A bench instrument of 26 kg stands on four soft elastomer pads, and we need the piece that joins each pad to the steel base. Take the bench as datum: the base's underside is 35 mm above it, with one M5 thread 7.5 mm deep on the foot's axis. The pad is 70 mm in diameter, 33 mm high when free and 29 mm under its 6.5 kg share, with a rate of 16 N/mm and 19 upright hexagonal holes 10 mm across flats, one of them up its middle. It is bonded in place. The piece should keep the pad centred and shielded, and must not touch the bench in normal handling, up to 2 g. We need 240 a year for a dry laboratory.

The pad takes 29 of the 35 mm, which leaves a 6 mm web between pad and base. One M5 x 12 screw through a 5.5 mm hole in that web reaches 6 mm into the base, and its 8.5 mm head hides in the pad's middle hole.

Round the pad goes a cup, 80 mm outside with a 4 mm wall. The 72 mm bore leaves 1 mm all round for the pad to bulge. Squeezed from 33 to 29 mm, its rubber needs 14% more section, which would take a solid pad to nearly 75 mm; this one can meet the wall, and then swells into its own holes. The rim stops 6 mm above the bench. The load sinks the pad 64 N/16 = 4 mm at 1 g, so another 6 mm of sag, and contact, comes only at 2.5 g.

The shape is round throughout, so I turn it from a sawn slug of 6061-T6 and anodise it black. The pocket's corner has a 0.8 mm radius and the rim's outer edge 1 mm.

CAD program (OpenSCAD, mm):

```openscad
// Foot cup.

$fn = 180;

eps = 0.01;
CLEAR_5 = 5.5;  // ISO 273
BASE_TOP = 46;
BASE_T = 11;
BASE_UNDER = BASE_TOP - BASE_T;
FOOT_D = 80;
FOOT_RIM = 6;
FOOT_WALL = 4;
FOOT_WEB = 6;
WEB_FILLET = 0.8;
RIM_FILLET = 1;

r = FOOT_D / 2;
web = BASE_UNDER - FOOT_WEB;

// Points of an arc about centre c, from angle a to angle b.
function arc(c, radius, a, b, steps = 16) =
    [for (i = [0 : steps]) let (t = a + (b - a) * i / steps)
        c + radius * [cos(t), sin(t)]];

module drill(at, d, depth) {
    translate([at[0], at[1], at[2] - eps])
        cylinder(d = d, h = depth + 2 * eps);
}

difference() {
    rotate_extrude()
        polygon(concat(
            [[0, web]],
            arc([r - FOOT_WALL - WEB_FILLET, web - WEB_FILLET], WEB_FILLET, 90, 0),
            [[r - FOOT_WALL, FOOT_RIM]],
            arc([r - RIM_FILLET, FOOT_RIM + RIM_FILLET], RIM_FILLET, -90, 0),
            [[r, BASE_UNDER], [0, BASE_UNDER]]
        ));
    drill([0, 0, web], CLEAR_5, FOOT_WEB);
}
```
